Driven by air at up to 0.7 MPa in a 42 mm bore, this part moves a gripper's rod up and down by 7.15 mm and lands on metal at both ends. Measured up from the lower stop, the rod's 11.34 mm end face sits at 5.85 with a 6.92 mm tip reaching 2.5 below it, clamped by an M5 countersunk bolt at about 4 kN; an 18 mm boss round the rod is the upper stop, at 13.0, and the bore's roof is at 19.5. The lower cover has a dish 24 mm wide that opens at 45° to its rim at 3.3, and air enters through the bore wall below 3.6 and above 18.0, where no moving seal may pass; 600 a year, greased, 5 to 60 °C.

Every surface is round, so I turn the piston from 7075-T6 bar in two chuckings and anodise it.

At 41.6 mm across, its metal stays 0.2 mm from the bore. A groove low on the rim takes an acetal wear ring, and one above it, 38.5 mm in diameter, takes a 2 mm O-ring. At full stroke the seal's groove ends at 17.25 mm, below the upper air hole.

The top has a dish 19.5 mm wide and 5.25 deep. The boss sinks into it, so the 11.1 mm height needed for two grooves costs little length in the cylinder. An 18 mm hub below makes the lower stop and leaves room for air around it.

A 7 mm bore centres the rod's tip. Round it, a step 9.4 mm wide and 0.8 deep squeezes a 1 mm O-ring. The remaining seat is 31.6 mm², so the bolt presses it with 4,000 / 31.6 = 127 MPa, well within 7075.

The model, in CadQuery:

```python
"""Piston."""

import math
import cadquery as cq

STROKE = 6
RAMP_ANGLE = 40  # from the axis: the ramp between rod and jaw turns 7.15 mm at the rod into the jaw's stroke of 6
EDGE = 0.3  # broken edges
LEAD_IN = 0.5
BORE_D = 42
BOSS_Z = 13.5
CAP_T = 4
SPIGOT_H = 3.8
CAP_DISH_DEPTH = 3.3
FACE_SEAT_DEPTH = 0.8  # for O-rings of 1 mm cord
HEAD_SINK = 0.2  # the bolt's head under the hub's face
PILOT_D = 7
PISTON_PLAY = 0.4  # only the wear ring and the seal touch the bore
HUB_D, HUB_H = 18, 3.6
PISTON_LAND, PISTON_TOP_LAND = 0.8, 1
WEAR_GROOVE_W, WEAR_GROOVE_D = 2.5, 38.9  # for a guide strip of 2.5 x 1.55
PISTON_GROOVE_W, PISTON_GROOVE_D = 2.4, 38.5
PISTON_DISH_D, STEM_SEAT_D = 19.5, 9.4
BOLT_HEAD_D = 11.2
RAMP_SLOPE = math.tan(math.radians(RAMP_ANGLE))
PISTON_STROKE = round(STROKE / RAMP_SLOPE, 2)
PISTON_D = BORE_D - PISTON_PLAY
BOLT_SINK_D = BOLT_HEAD_D + 2 * HEAD_SINK
WEAR_GROOVE_Z = HUB_H + PISTON_LAND
PISTON_GROOVE_Z = WEAR_GROOVE_Z + WEAR_GROOVE_W + PISTON_LAND
PISTON_H = PISTON_GROOVE_Z + PISTON_GROOVE_W + PISTON_TOP_LAND
PISTON_LEVEL = CAP_T + SPIGOT_H - CAP_DISH_DEPTH
PISTON_DISH_Z = CAP_T + BOSS_Z - PISTON_STROKE - PISTON_LEVEL  # meets the rod boss after one stroke

r, seat_z = PISTON_D / 2, PISTON_DISH_Z - FACE_SEAT_DEPTH
piston = (
    cq.Workplane("XZ")
    .polyline([
        (BOLT_SINK_D / 2, 0), (HUB_D / 2, 0), (HUB_D / 2 + HUB_H, HUB_H), (r - EDGE, HUB_H), (r, HUB_H + EDGE),
        (r, PISTON_H - EDGE), (r - EDGE, PISTON_H),
        (PISTON_DISH_D / 2 + LEAD_IN, PISTON_H), (PISTON_DISH_D / 2, PISTON_H - LEAD_IN), (PISTON_DISH_D / 2, PISTON_DISH_Z),
        (STEM_SEAT_D / 2, PISTON_DISH_Z), (STEM_SEAT_D / 2, seat_z), (PILOT_D / 2, seat_z),
        (PILOT_D / 2, (BOLT_SINK_D - PILOT_D) / 2),
    ])
    .close()
    .revolve(360, (0, 0), (0, 1))
)
# Grooves for the wear ring and the seal
for z, width, diameter in (
    (WEAR_GROOVE_Z, WEAR_GROOVE_W, WEAR_GROOVE_D),
    (PISTON_GROOVE_Z, PISTON_GROOVE_W, PISTON_GROOVE_D),
):
    piston = piston.cut(
        cq.Workplane("XY").workplane(offset=z).circle(BORE_D / 2).circle(diameter / 2).extrude(width)
    )

result = piston
```
